A proximity switch must report when a gripper's jaw has closed on its work, and this small target, carried under the jaw, triggers it. Lengths are from the gripper's centre with the jaw closed, heights from the jaw's sole. The switch looks up at 44.2 mm, has a range of 1.5 mm and stands 0.5 mm under the target. Work stops the jaw 0.5 mm before fully closed; fully closed must not trigger. The target slides in a 60 degree dovetail, 4.8 mm high and 14 mm wide at its roof, from 32.1 mm to the jaw's end at 50 mm. Inwards of 32.1 mm the cutter leaves the dovetail a half-round end, 7 mm in radius at the roof, into which the target may run. An M2 cap screw lies along it 2.8 mm high, its 3.8 mm head between 41 and 43 mm, and must shift the target 2 mm either way; a spring pushes from the inner end. There is no other load. Quantity: 1,500 a year.

Only steel near the switch counts, so the cam is a dovetailed slide with one low lobe. The lobe runs from 39.95 to 43.95 mm. It covers the switch's centre from 0.25 to 4.25 mm of jaw stroke: the gripped position at 0.5 mm reads, fully closed should not. That margin is only 0.25 mm, so it has to be tested with the real switch. On both sides of the lobe the underside is cut back to 2.1 mm, about 2.5 mm from the switch and out of its range; only a 1.2 mm end wall stays low.

The screw's head is captive in a window 2.2 mm long, so turning the screw moves the cam both ways, and the spring takes up the play. The window sits above the lobe, which hides the steel head from the switch. A groove open at the jaw's end lets a 1.5 mm key reach the screw.

Free-cutting steel 11SMnPb30 triggers the switch well and mills easily at this size. It is blackened against rust.

The model, in OpenSCAD:

```openscad
// Closing cam.

$fn = 96;

GRIP_RESERVE = 0.5;  // the work stops the jaw this far before it is fully closed
GUIDE_L = 100;
SENSOR_X = 44.2;
JAW_END = GUIDE_L / 2;
DOVETAIL_W = 14;
DOVETAIL_H = 4.8;
DOVETAIL_ANGLE = 60;
SETTER_Z = 2.8;
CAM_W = 13.4;
CAM_GAP = 0.1;
CAM_GROOVE_W = 2.2;
CAM_X = 32;
CAM_NOSE = 4.5;
CAM_RELIEF_Z = 2.1;
CAM_END_WALL = 1.2;
LOBE_L = 4;
WINDOW_L = 2.2;
WINDOW_W = 6.2;
WINDOW_Z = 0.85;
SETTER_TIP_X = 21;
eps = 0.01;
GRIPPED_EDGE = SENSOR_X - GRIP_RESERVE / 2;
CLOSING_RELIEFS = [
    [CAM_X - eps, GRIPPED_EDGE - LOBE_L],
    [GRIPPED_EDGE, JAW_END - CAM_END_WALL]
];
CLOSING_SCREW = [2, 20, 3.8, 2, 1.5];
CLOSING_WINDOW_X = SETTER_TIP_X + CLOSING_SCREW[1];

// A block that is centred across Y.
module block(x0, x1, width, z0, z1) {
    translate([x0, -width / 2, z0])
        cube([x1 - x0, width, z1 - z0]);
}

// Half the width of the cam's dovetail at a height above the jaw's sole.
function dovetail_half(z) = DOVETAIL_W / 2 - (DOVETAIL_H - z) / tan(DOVETAIL_ANGLE);

// An outline from start to the jaw's end, with its two inner corners cut off.
module nosed(start, half, nose) {
    polygon([
        [start, nose - half],
        [start + nose, -half],
        [JAW_END, -half],
        [JAW_END, half],
        [start + nose, half],
        [start, half - nose]
    ]);
}

module cam_outline() {
    nosed(CAM_X, CAM_W / 2, CAM_NOSE);
}

module dovetail() {
    low = CAM_GAP;
    high = DOVETAIL_H - CAM_GAP;
    rotate([90, 0, 90])
        linear_extrude(JAW_END + eps)
            polygon([
                [-dovetail_half(low), low],
                [dovetail_half(low), low],
                [dovetail_half(high), high],
                [-dovetail_half(high), high]
            ]);
}

// A slot between the centres of its two round ends.
module slot(a, b, width) {
    hull()
        for (p = [a, b])
            translate(p) circle(d = width);
}

module cam() {
    difference() {
        intersection() {
            dovetail();
            linear_extrude(DOVETAIL_H) cam_outline();
        }

        // Groove for the setting screw and its key, and the window that holds its head
        translate([-eps, 0, 0])
            rotate([90, 0, 90])
                linear_extrude(JAW_END + 2 * eps)
                    slot([0, SETTER_Z], [0, 2 * DOVETAIL_H - SETTER_Z], CAM_GROOVE_W);
        translate([CLOSING_WINDOW_X + WINDOW_L / 2, 0, WINDOW_Z])
            linear_extrude(DOVETAIL_H)
                slot([0, -(WINDOW_W - WINDOW_L) / 2], [0, (WINDOW_W - WINDOW_L) / 2], WINDOW_L);

        for (relief = CLOSING_RELIEFS)
            block(relief[0], relief[1], DOVETAIL_W, 0, CAM_RELIEF_Z);
    }
}

cam();
```
